When a drone's arms are folded, each carbon tube, 45 mm in diameter, is pushed sideways into a plastic clip. I need the lining for that clip, which must both protect the tube and keep it in.

Datum is the axis of the seated tube. The clip's seat has a radius of 25.5 mm. Toward the opening it narrows to a parallel throat 46 mm wide, from 11 to 14 mm past the axis, then flares out by 16° a side and ends at 28 mm. The jaws are 18 mm wide along the tube and can spring apart by several millimetres.

The bare throat is wider than the tube, so the clip alone holds nothing. The arm must snap in and out by hand and stay put on a rough road. Sun, dust and farm chemicals reach it. Quantity: 4,000 a year.

Rubber grips the tube without scratching the carbon, and EPDM stands sunlight and water. It stands spray thinned with water too, but the oils and solvents in some concentrates swell it, so such splashes must be washed off. The section is constant, so it is compression moulded flat in a simple mould.

The bore has the tube's own radius, 22.5 mm. The outside is 25.6 mm, 0.1 mm over the seat, so the wall is 3.1 mm and sits tight for bonding.

The throat does the holding. It narrows to 40.6 mm, starting 9.7 mm past the tube's axis, so the 45 mm tube has to force it open by 4.4 mm. The rubber there is 2.8 mm thick a side and follows the clip's throat, so the stiff jaws back it and spring apart. Without that backing the lips would just fold over.

The mouth is flared with rounded lips to guide the tube in. The liner is 16 mm wide, 1 mm inside the jaws' edge on each side.

The part in FreeCAD (millimetres):

```python
"""Clip liner. Lines seat and throat, so that the jaws back its lips.

The origin is on the clip's foot: the seated tube's axis runs along z at x = 42, y = 61.06, and the mouth opens toward +x.
"""

import FreeCAD as App
import Part
from FreeCAD import Vector
from math import radians, sin, sqrt

FRAME_HALF = 182
HINGE_X, HINGE_Y = 210, 252
DIHEDRAL = 11
TUBE_OFFSET = 14
TUBE_D = 45
SEAT_BACK = FRAME_HALF - HINGE_X
CLIP_Y = 68
CLIP_HALF = 9
CLIP_IN = 25.5
CLIP_OUT = 34
CLIP_THROAT, LINER_THROAT = 46, 40.6
CLIP_CENTRE = (TUBE_OFFSET - SEAT_BACK, (HINGE_Y + CLIP_Y) * sin(radians(DIHEDRAL)))


def clip_hollow(r, throat, z, height):
    """A round seat that narrows to its throat and flares out again."""
    x, y = CLIP_CENTRE
    lip, half = x + sqrt(r ** 2 - throat ** 2 / 4) + 3, throat / 2
    points = [(x, y - half), (lip, y - half), (lip + 30, y - half - 8.5),
              (lip + 30, y + half + 8.5), (lip, y + half), (x, y + half)]
    wire = Part.makePolygon([Vector(px, py, z) for px, py in points + points[:1]])
    mouth = Part.Face(wire).extrude(Vector(0, 0, height))
    lips = [e for e in mouth.Edges if abs(e.CenterOfMass.x - lip) < 1e-3]
    mouth = mouth.makeFillet(8, lips)
    seat = Part.makeCylinder(r, height, Vector(x, y, z))
    return seat.fuse(mouth).removeSplitter()


x, y = CLIP_CENTRE
z, height = -(CLIP_HALF - 1), 2 * (CLIP_HALF - 1)
liner = clip_hollow(CLIP_IN + 0.1, CLIP_THROAT + 0.2, z, height)
liner = liner.cut(clip_hollow(TUBE_D / 2, LINER_THROAT, z, height))
liner = liner.cut(Part.makeBox(41, 2 * CLIP_OUT, height, Vector(x + 19, y - CLIP_OUT, z)))

result = liner.removeSplitter()
Part.show(result)
```
